- Keeps a 590 g battery pack from rattling under its metal hold-down on a small wheeled robot.
- The pack is 112 mm wide and 38 mm high; the top edges along its two sides are rounded to 8 mm.
- The hold-down's flat underside is 40 mm wide and runs across the pack, 40.1 mm above the surface that the pack stands on. Its legs are 113 mm apart, with a small bend radius in each corner.
- Pack heights vary a little, and court joints shake the robot.
- 120 pieces a year.

The gap above the pack is 40.1 - 38 = 2.1 mm. A foam strip 3 mm thick is squeezed by 0.9 mm, or 30%, so it still presses on a pack that is a few tenths low. Rubber of that thickness would press far harder on the cells for the same squeeze.

The strip is 40 mm wide, like the hold-down, and 105 mm long. That stops 4 mm short of each leg, so the foam doesn't ride up into the bends, and it still covers the pack's 96 mm flat top.

It is laser-cut from sheet, with 3 mm corner radii, and needs no tool. It is glued to the hold-down, so it comes away with it when the pack is changed.

The part in CadQuery (millimetres):

```python
"""Battery pad."""

import cadquery as cq

BATTERY_SIZE = (70, 112, 38)
STRAP_W = 40
PAD_T = 3

STRAP_Y = BATTERY_SIZE[1] / 2 + 0.5

result = (
    cq.Workplane("XY")
    .rect(STRAP_W, 2 * (STRAP_Y - 4))
    .extrude(PAD_T)
    .edges("|Z")
    .fillet(3)
)
```
